An actuator raises the side brush of a sweeping robot by pulling on its arm, a steel tube 40 wide. Design the piece on top of the tube that takes the actuator's pin. The pin is 8 thick and sits 30 above the tube when it lifts. The pull points backward and 28° upward from the arm, and reaches 1,500 N if the brush is caught. Once the brush is down, the pin must be free to run on by about 16 in the opposite direction, so that the brush rides on the road by its own weight. The actuator's fork is 7 wide and 32 deep behind the pin. Each robot has two, so 400 are made a year, for wet and gritty work.

A slot in a plate gives the free travel with no extra moving part. The plate is 6 mm S235, cut by laser, and leaves 0.5 at each side in the fork.

The slot is 8.2 wide and runs forward and down at 28°, in line with the pull, so the pin does not wedge against its sides. It lifts on the rear end. With 5.9 of metal around the slot, the plate reaches 10 from the pin's centre. When the brush floats that becomes 26, still short of the fork's 32.

At 1,500 N the pin bears with 1,500 / (8 × 6) = 31 MPa, and the two strips beside the slot see 21 MPa. The plate widens to about 60 at its welded foot, because the pull also tips it; the bending there is only 11 MPa.

The part in FreeCAD (millimetres):

```python
"""Arm lug. The origin is the pin's centre when it lifts, 30 above the tube; y points backward along the arm, z up from it."""

import math
import FreeCAD as App
import Part
from FreeCAD import Vector

PLATE = 3


def sin(degrees):
    return math.sin(math.radians(degrees))


def cos(degrees):
    return math.cos(math.radians(degrees))


def hull(*circles):
    """The face in the YZ plane that wraps circles (u, v, r), listed anticlockwise."""
    touches = []
    for (u0, v0, r0), (u1, v1, r1) in zip(circles, circles[1:] + circles[:1]):
        angle = math.degrees(math.atan2(v1 - v0, u1 - u0) - math.acos((r0 - r1) / math.hypot(u1 - u0, v1 - v0)))
        touches.append((angle, Vector(0, u0 + r0 * cos(angle), v0 + r0 * sin(angle)), Vector(0, u1 + r1 * cos(angle), v1 + r1 * sin(angle))))
    edges = []
    for (u, v, r), (before, _, arrive), (after, leave, end) in zip(circles, touches[-1:] + touches, touches):
        middle = before + (after - before) % 360 / 2
        edges += [Part.Arc(arrive, Vector(0, u + r * cos(middle), v + r * sin(middle)), leave).toShape(), Part.LineSegment(leave, end).toShape()]
    return Part.Face(Part.Wire(edges))


RAIL_W = 40
FRONT_Y = 470
FRONT_FACE = FRONT_Y - RAIL_W / 2
WALL_FACE = FRONT_FACE - PLATE
PIVOT, BRUSH_TILT = (311, 399, 302), 6
ARM_H = 30
COLUMN_T = 4
COLUMN_BACK = WALL_FACE - PIVOT[1]
LUG_T = 6
LUG_H = 30
PIN_D = 8
ARM_LUG, COLUMN_LUG = 130, 132
FLOAT, PIN_PLAY = 16, 0.2  # the rod's pin runs in a slot: it lifts a brush, but let down, the brush rides on the road by its own weight

# The lift's pins, both seen from the pivot in the arm's frame
arm_pin = Vector(0, -ARM_LUG, ARM_H / 2 + LUG_H)
column_pin = App.Rotation(Vector(1, 0, 0), -BRUSH_TILT).multVec(Vector(0, COLUMN_BACK - COLUMN_T - LUG_H, COLUMN_LUG))
FLOAT_WAY = (arm_pin - column_pin).normalize()  # from the pin along its slot


def float_slot(pin, way):
    """The two ends (y, z) of the slot in which a lift's pin runs; the pin bears on the first."""
    return [(pin[0] + run * way.y, pin[1] + run * way.z) for run in (PIN_PLAY / 2, FLOAT)]


def slotted_plate(shape, slot):
    plate = shape.translated(Vector(-LUG_T / 2, 0, 0)).extrude(Vector(LUG_T, 0, 0))
    opening = hull(*[(*end, (PIN_D + PIN_PLAY) / 2) for end in slot])
    return plate.cut(opening.translated(Vector(-LUG_T, 0, 0)).extrude(Vector(2 * LUG_T, 0, 0)))


slot = float_slot((0, 0), FLOAT_WAY)
lug = slotted_plate(hull(*[(*end, 10) for end in slot], (-34, -LUG_H - 5, 5), (20, -LUG_H - 5, 5)), slot)
lug = lug.cut(Part.makeBox(2 * LUG_T, 100, LUG_H, Vector(-LUG_T, -50, -2 * LUG_H)))

result = lug
Part.show(result)
```
